This is the turning half of a microscope arm's elbow. Datum: shaft axis, at the upper link pin's height; x points along the arm, z up.

- Fixed 25 mm shaft with two 32005 bearings (25 x 47 x 15), outer faces at z +17 and -49. A 38 mm ring nut, 8 mm thick, lies below.
- Two 12 mm link pins across the arm at x 45, z 0 and -44, in flanged bushes 14 mm outside. Link walls are 53.9 mm apart.
- Two strut eyes, 10 mm wide, on the lower pin at y -9.5 and +14.5; together 2.1 kN.
- Arm moment 53 N m.
- Radial brake towards +y at z -9: 14.5 mm bore, M16 x 1.5 plug, 5.8 kN. Parking plunger M10 x 1 at z -25.
- Fixed stop lug overhead: radius 25 to 36, z 33 to 38, 24° wide. Travel 300°.
- 100 a year.

Bearings, pins, brake and stop must all line up, so I mill them into one block of 6061-T6 and powder-coat the outside. A welded part would need the same machining afterwards.

The barrel is 56 mm across, which leaves 4.5 mm of wall round the 47 mm bearings. With the bearings' middles 51 mm apart, 53 N m loads each with about 1.0 kN. The lower bearing is sunk 10 mm, so the ring nut sits inside the barrel.

The lug for the pins is 50.6 mm wide, leaving room for bush flanges and shims between the links. Two 10.4 mm slots let the strut eyes in on the lower pin; the thinnest web left is 5.6 mm, enough for a 5 mm bush seat. Fillets of 12 mm blend lug into barrel.

A post rises to z 37 with its inner face at radius 28.5. It is 36° wide: 360 - 24 - 300.

The part in CadQuery (millimetres):

```python
"""Knuckle."""

import math
import cadquery as cq

EDGE, PRESS = 0.5, 0.03  # chamfer, and interference of bearing seats
GA16 = 1.52
PARK_Z = -25
TAPER = (25, 47, 15)
ELBOW_R = 36
ELBOW_Z = (33, 97)
KNUCKLE_D = 56
KNUCKLE_Z = (-59, 17)
LOWER_RACE = -49
ELBOW_STOP_R, ELBOW_STOP_ANGLE, ELBOW_REBATE = 28.5, 18, 5  # the stop post: inner radius, angle to each side
PIVOT_X = 45
PIVOT_RISE = 44
EAR_R = 11
LUG_W = 50.6
ACTUATOR_Y = -9.5
SPRING_Y = 14.5
EYE_W = 10
BUSH = (12, 14, 5)
DRAG_PAD_L = 3.5
DRAG_PLUG = 16
DRAG_BORE = 14.5
DRAG_SPRING_Z = DRAG_PAD_L + GA16
DRAG_Z = -9
FOOT_FILLET = 5


def polar(r, angle):
    return (r * math.cos(math.radians(angle)), r * math.sin(math.radians(angle)))


# The lug that carries a pair of link pins, from the block's axis out to PIVOT_X
pin_holes = (
    cq.Workplane("XZ", origin=(PIVOT_X, LUG_W / 2, 0))
    .pushPoints([(0, 0), (0, -PIVOT_RISE)])
    .circle((BUSH[1] - PRESS) / 2)
    .extrude(LUG_W)
)
lug = (
    cq.Workplane("XY", origin=(0, 0, -PIVOT_RISE - EAR_R))
    .box(PIVOT_X + EAR_R, LUG_W, PIVOT_RISE + 2 * EAR_R, centered=(False, True, False))
    .cut(pin_holes)
    .faces(">Y").edges("%CIRCLE").chamfer(0.3)
    .edges("|Y and >X").fillet(EAR_R - 0.5)
)

barrel = (
    cq.Workplane("XY", origin=(0, 0, KNUCKLE_Z[0]))
    .circle(KNUCKLE_D / 2)
    .extrude(KNUCKLE_Z[1] - KNUCKLE_Z[0])
)
knuckle = (
    lug.union(barrel)
    .edges("|Z")
    .filter(lambda e: abs(e.Center().y) > 20 and e.Center().x < KNUCKLE_D / 2)
    .fillet(12)
)

# the stop post and its foot
r = KNUCKLE_D / 2
blend_r = math.sqrt((r + FOOT_FILLET) ** 2 - FOOT_FILLET**2)
blend_angle = ELBOW_STOP_ANGLE + math.degrees(math.asin(FOOT_FILLET / (r + FOOT_FILLET)))
foot = (
    cq.Workplane("XY", origin=(0, 0, EAR_R))
    .moveTo(*polar(ELBOW_R, -ELBOW_STOP_ANGLE))
    .threePointArc((ELBOW_R, 0), polar(ELBOW_R, ELBOW_STOP_ANGLE))
    .lineTo(*polar(blend_r, ELBOW_STOP_ANGLE))
    .tangentArcPoint(polar(r, blend_angle), relative=False)
    .threePointArc((-r, 0), polar(r, -blend_angle))
    .tangentArcPoint(polar(blend_r, -ELBOW_STOP_ANGLE), relative=False)
    .close()
    .extrude(KNUCKLE_Z[1] - EAR_R)
)
post = (
    cq.Workplane("XY", origin=(0, 0, KNUCKLE_Z[1]))
    .moveTo(*polar(ELBOW_R, -ELBOW_STOP_ANGLE))
    .threePointArc((ELBOW_R, 0), polar(ELBOW_R, ELBOW_STOP_ANGLE))
    .lineTo(*polar(ELBOW_STOP_R, ELBOW_STOP_ANGLE))
    .threePointArc((ELBOW_STOP_R, 0), polar(ELBOW_STOP_R, -ELBOW_STOP_ANGLE))
    .close()
    .extrude(ELBOW_Z[0] + ELBOW_REBATE - 1 - KNUCKLE_Z[1])
)
knuckle = knuckle.union(foot).union(post)

# Bearing seats at both ends, and the bore between them
seat_r = (TAPER[1] - PRESS) / 2
bottom, top = KNUCKLE_Z
upper_seat = top - TAPER[2]
lower_seat = LOWER_RACE + TAPER[2]
bore = (
    cq.Workplane("XZ")
    .polyline([
        (0, top),
        (seat_r + EDGE, top),
        (seat_r, top - EDGE),
        (seat_r, upper_seat),
        (41 / 2, upper_seat),
        (41 / 2, upper_seat - 2),
        (26 / 2, upper_seat - 2),
        (26 / 2, lower_seat + 2),
        (41 / 2, lower_seat + 2),
        (41 / 2, lower_seat),
        (seat_r, lower_seat),
        (seat_r, bottom + EDGE),
        (seat_r + EDGE, bottom),
        (0, bottom),
    ])
    .close()
    .revolve(360, (0, 0), (0, 1))
)
knuckle = knuckle.cut(bore)

for y in (ACTUATOR_Y, SPRING_Y):
    slot = (
        cq.Workplane("XY", origin=(PIVOT_X - 16, y, KNUCKLE_Z[0]))
        .box(46, EYE_W + 0.4, 20 - PIVOT_RISE - KNUCKLE_Z[0], centered=(False, True, False))
        .edges("|Z").fillet(5.1)
    )
    knuckle = knuckle.cut(slot)

# The way of a drag pad and its springs, and the thread behind them
drag_way = (
    cq.Workplane("XZ", origin=(0, TAPER[0] / 2 + DRAG_SPRING_Z, DRAG_Z))
    .circle(DRAG_BORE / 2)
    .extrude(DRAG_SPRING_Z + 5)
)
drag_thread = (
    cq.Workplane("XZ", origin=(0, TAPER[0] / 2 + 24, DRAG_Z))
    .circle(DRAG_PLUG / 2)
    .extrude(24 - DRAG_SPRING_Z)
)
park_hole = (
    cq.Workplane("XZ", origin=(0, KNUCKLE_D / 2, PARK_Z))
    .circle(10 / 2)
    .extrude(KNUCKLE_D / 2 - 11)
)
knuckle = knuckle.cut(drag_way).cut(drag_thread).cut(park_hole)

result = knuckle
```
